This socket joins a landing leg to the frame of a 30 kg spraying drone. The datum lies on the leg's axis, level with the lower ends of four M3 standoffs; x points outboard and y along the machine. The standoffs are at (26.5, -37.2), (26.5, 12.4), (-16.5, -12.4) and (-16.5, 37.2) mm. The leg is a 20 mm tube that leans outboard by 20° on its way down; its top end stands 9 mm down the axis, and a 3.4 mm hole crosses it along y at 36 mm. A hard landing pushes up with 220 N at the foot, 187 mm outboard of the datum. It works outdoors from -10 to 50 °C, and 12,000 are needed a year.

The landing puts 220 N x 0.187 m = 41 N m on this piece. It turns about the outboard pair of standoffs, and the pairs are 43 mm apart, so the inboard screws see 220 N x (187 - 26.5) / 43 / 2 = 410 N on average. The skewed pattern shares this unevenly: with a stiff flange on four equally stiff standoffs, the screw at (-16.5, -12.4) takes about 640 N and the other 180 N. On the 5 mm² of an M3 thread, 640 N makes 130 MPa, which a stainless screw bears.

A level flange, 4 mm thick, bolts up to the standoffs. Under it a collar, which ends 46 mm down the axis and thins from 3.1 mm at the leg's end to 2.4 mm at its mouth, surrounds the leg at its 20° lean, and four gussets lead the bending from collar to flange. The flange's outline follows the skewed screw pattern, which makes the piece right-handed.

PA6-GF30 moulds all this in one piece, drawn along the leg. The bore is cored from both ends, and the ledge left between them is what the leg's end pushes on. The leg is bonded in, and a cross bolt through two flat ribs secures it. The screw holes are drilled in a jig, because they stand at 20° to the draw.

The roots of flange and gussets have sharp inside corners, so a drop test has to prove them.

CAD program (build123d, mm):

```python
"""Leg socket right. The origin is the brief's datum, but z runs up the leg's axis, so the brief's level frame is turned by LEG_LEAN about y."""

from collections import namedtuple
from math import cos, radians, sin, tan
from build123d import *

def sind(angle):
    return sin(radians(angle))


def cosd(angle):
    return cos(radians(angle))


def tand(angle):
    return tan(radians(angle))


Drilled = namedtuple("Drilled", "at along d depth pitch thread reamed", defaults=(0, 0, False))
CORE_DRAFT = 0.6
LEAD_IN = 0.5
CLEAR_M3 = 3.4
BOND = 0.3  # play of a bonded tube at the bottom of its socket
CLAMP_BOLT = 21.5
SPOT = 7
LEG = 20
LEG_LEAN = 20
LEG_SEAT = 9
LEG_INSET = 5
SOCKET_LEDGE = 2.5
COLLAR, LEG_SPAN, SOCKET_L, SOCKET_BOLT, SOCKET_RIM, FLANGE_T = 26, 29, 46, 36, 5.5, 4


def facing(origin, way):
    return Plane(origin=origin, z_dir=way)


def turned(profile, plane=Plane.XY, blend=()):
    """A (radius, height) outline revolved about the plane's normal; blend: (corner, radius) pairs."""
    with BuildPart() as body:
        with BuildSketch(Plane.XZ) as outline:
            Polygon(*profile, align=None)
            for corner, radius in blend:
                fillet(outline.vertices().sort_by_distance((*profile[corner], 0))[0], radius)
        revolve(axis=Axis.Z)
    return plane.location * body.part


def tube_socket(d, seat, mouth, plane=Plane.XY):
    """The room for a bonded tube: a shoulder, draft and a lead-in."""
    low = (d + BOND) / 2
    high = low + (mouth - seat) * tand(CORE_DRAFT)
    return turned([(0, seat), (low, seat), (high, mouth - LEAD_IN), (high + LEAD_IN, mouth), (0, mouth)], plane)


def prism(outline, plane, low, high):
    with BuildPart() as body:
        with BuildSketch(plane.offset(low)):
            Polygon(*outline, align=None)
        extrude(amount=high - low, dir=plane.z_dir)
    return body.part


def outline_of(points, radius=0, corners=None):
    with BuildSketch() as sketch:
        Polygon(*points, align=None)
        if radius:
            fillet([sketch.vertices().sort_by_distance((*points[i], 0))[0] for i in corners or range(len(points))], radius)
    return sketch.sketch


def drill(holes):
    """Cuts jig-drilled holes into the piece that is being built."""
    for hole in holes:
        core = round(hole.d - hole.pitch, 1) / 2 if hole.pitch else hole.d / 2
        mouth = [(hole.d / 2, 0), (hole.d / 2, hole.thread), (core, hole.thread)] if hole.pitch else [(core, 0)]
        add(turned([(0, 0), *mouth, (core, hole.depth), (0, hole.depth + 0.6 * core)], facing(hole.at, hole.along)), mode=Mode.SUBTRACT)


def across(x, z, d, width, reamed=False):
    return Drilled((x, -width / 2, z), (0, 1, 0), d, width + 1, reamed=reamed)


def rhombus(hand, half=CLAMP_BOLT, other=None):
    """The corners of a skewed pattern about its middle: they lie half from a line along x, and as far from a line that crosses it at 60 degrees."""
    return [((hand * sy * half * cosd(60) + sx * (other or half)) / sind(60), sy * half) for sx, sy in ((-1, -1), (1, -1), (1, 1), (-1, 1))]


LEVEL = Plane.XY.rotated((0, LEG_LEAN, 0))  # a level plane, as a leg sees it
DOWNWARD = facing((0, 0, 0), (0, 0, -1))


def leg_collar(length, bolt):
    """A drafted boss round a leg, with a rib on each side for its cross bolt."""
    grow = 2 * (bolt + 10) * tand(CORE_DRAFT)
    with BuildPart() as collar:
        add(turned([(0, -10), ((COLLAR + grow) / 2, -10), (COLLAR / 2 - (length - bolt) * tand(CORE_DRAFT), length), (0, length)], DOWNWARD))
        with BuildSketch(Plane.XY.offset(10)):
            RectangleRounded(SPOT - 1 + grow, LEG_SPAN + grow, 0.8)
        extrude(amount=-10 - length, taper=CORE_DRAFT)
    return collar.part


def level_flange(outline):
    """A level plate under the origin, its edges drafted along the leg."""
    with BuildSketch() as smaller:
        add(outline)
        offset(amount=-0.15)
    with BuildPart() as flange:
        loft([LEVEL * outline, Pos(0, 0, -FLANGE_T / cosd(LEG_LEAN)) * (LEVEL * smaller.sketch)], ruled=True)
    return flange.part


def socket_holes(hand):
    return [across(0, -SOCKET_BOLT, CLEAR_M3, LEG_SPAN + 0.2),
            *(Drilled(tuple(LEVEL.from_local_coords((LEG_INSET - y, x))), tuple(-LEVEL.z_dir), CLEAR_M3, FLANGE_T + 1) for x, y in rhombus(hand))]


hand = 1
drilled = True

with BuildPart() as socket:
    add(leg_collar(SOCKET_L, SOCKET_BOLT))
    for bearing in range(0, 360, 90):  # gussets
        reach = 22 + LEG_INSET * cosd(bearing) / 2
        top = -3 - (reach - 1) * cosd(bearing) * tand(LEG_LEAN)
        with BuildPart(mode=Mode.PRIVATE) as gusset:
            add(prism([(0, -2), (reach, top), (12, -28), (0, -28)], Plane.XZ, -2, 2))
            add(prism([(-1.7, 10), (-1.2, -30), (1.2, -30), (1.7, 10)], Plane.YZ, -1, 30), mode=Mode.INTERSECT)
        add(gusset.part, rotation=(0, 0, bearing))
    split(bisect_by=LEVEL.offset(-1), keep=Keep.BOTTOM)
    add(level_flange(outline_of([(LEG_INSET - y, x) for x, y in rhombus(hand, CLAMP_BOLT + SOCKET_RIM)], SOCKET_RIM)))
    add(tube_socket(LEG, LEG_SEAT, SOCKET_L, DOWNWARD), mode=Mode.SUBTRACT)
    Cone(LEG / 2 - 1, LEG / 2 - 1.2, 2 * LEG_SEAT, mode=Mode.SUBTRACT)
    add(tube_socket(LEG, SOCKET_LEDGE - LEG_SEAT, LEG_SEAT), mode=Mode.SUBTRACT)  # cored out from above
    drill(socket_holes(hand) if drilled else [])

result = socket.part
```
